This part carries the lower pivot of a slewing jib on a square column. Take the slewing axis as datum.

- The column is a 200 mm square steel tube with 20 mm outer corner radii. It stands with one corner toward the axis; its centre is 240.4 mm away.
- A pivot pin with a 60 mm body enters from below. Its 108 mm flange bears on the part's underside and is held by six M10 x 30 screws on an 86 mm circle. The flange is 12 mm thick.
- The jib's hub turns above, its face 22 mm over the flange's seat.

The pin brings 4.5 kN downward and 22 kN sideways, the latter 46 mm above the flange's seat. With the jib straight ahead, the side load points at the column; at the ends of the swing, 135 degrees either way, it points away from it at 45 degrees. The pin must stand parallel to the column. Indoor use, 200 a year.

The part has to carry 4.5 kN on an overhang and hold a pin square, in only 22 mm of height. I use 20 mm S355 plate, plasma-cut, with the pin's bore milled; 2 mm stay free under the hub.

A V-notch takes the column's corner, with about 150 mm of flat along each face for welding. The notch's root has an 18 mm radius against the column's 20, so the flat faces seat before the corner does.

The nose is 70 mm in radius about the pin, which covers the 108 mm flange. Straight flanks run from it out to the notch's ends. At the column's corner the plate is about 200 mm wide. Bending is worst at the ends of the swing, where the side load, 36 mm above the plate's middle, adds to the weight: (15,600 x 36 + 4500 x 99) / 13,300 = 76 MPa.

The six M10 threads go through the plate. The screws reach 18 mm into it, so they don't touch the hub.

CAD program (build123d, mm):

```python
"""Lower bracket."""

import math
from build123d import *

COLUMN = 200
COLUMN_CORNER = 20
BRACKET_T = 20
BRACKET_NOSE = 70
STOP_T = 25
TRACK_WIDE = 90
PIVOT = (COLUMN / 2 + STOP_T + TRACK_WIDE / 2) * math.sqrt(2)  # the track lies flat on a buffer at each end of the swing
SEAL_BORE = 60
PIN_CIRCLE = 86
PIN_SCREWS = 6
UP = (Align.CENTER, Align.CENTER, Align.MIN)


def outline(*corners, eye=None):
    """A polygon, counter-clockwise; a third number rounds that corner. With eye (x, y, r) it is closed by tangents to that circle."""
    points = [c[:2] for c in corners]
    if eye:
        turns = [math.atan2(y - eye[1], x - eye[0]) + way * math.acos(eye[2] / math.dist((x, y), eye[:2])) for (x, y), way in ((points[-1], 1), (points[0], -1))]
        points += [(eye[0] + eye[2] * math.cos(t), eye[1] + eye[2] * math.sin(t)) for t in turns]
    with BuildSketch() as sketch:
        Polygon(*points, align=None)
        if eye:
            with Locations(eye[:2]):
                Circle(eye[2])
        for x, y, radius in (c for c in corners if len(c) == 3):
            fillet(sketch.vertices().sort_by_distance((x, y, 0))[0], radius)
    return sketch.sketch


def drill(d, depth, *spots, point=False):
    """Holes from planes or (x, y) into the piece; point leaves a 118 degree drill's cone."""
    with Locations(*spots):
        Cylinder(d / 2, depth, align=UP, mode=Mode.SUBTRACT)
        if point:
            with Locations((0, 0, depth)):
                Cone(d / 2, 0, 0.3 * d, align=UP, mode=Mode.SUBTRACT)


def circle_of(d, count, start=0):
    return [(d / 2 * math.cos(a), d / 2 * math.sin(a)) for a in (math.radians(start + 360 * k / count) for k in range(count))]


PIN_HOLES = circle_of(PIN_CIRCLE, PIN_SCREWS)


def bracket(*corners):
    """A pivot bracket about the slew axis; its corners are given from the column's centre."""
    with BuildPart() as part:
        extrude(outline(*[(x, y + PIVOT, *r) for x, y, *r in corners], eye=(0, 0, BRACKET_NOSE)), BRACKET_T)
        drill(SEAL_BORE, BRACKET_T, (0, 0))
        drill(10, BRACKET_T, *PIN_HOLES)
    return part.part


corner, heel, toe = COLUMN / math.sqrt(2), 120, 11
side = [(heel + toe, heel - corner - toe), (heel, heel - corner)]

result = bracket(*side, (0, -corner, COLUMN_CORNER - 2), *[(-x, y) for x, y in reversed(side)])
```
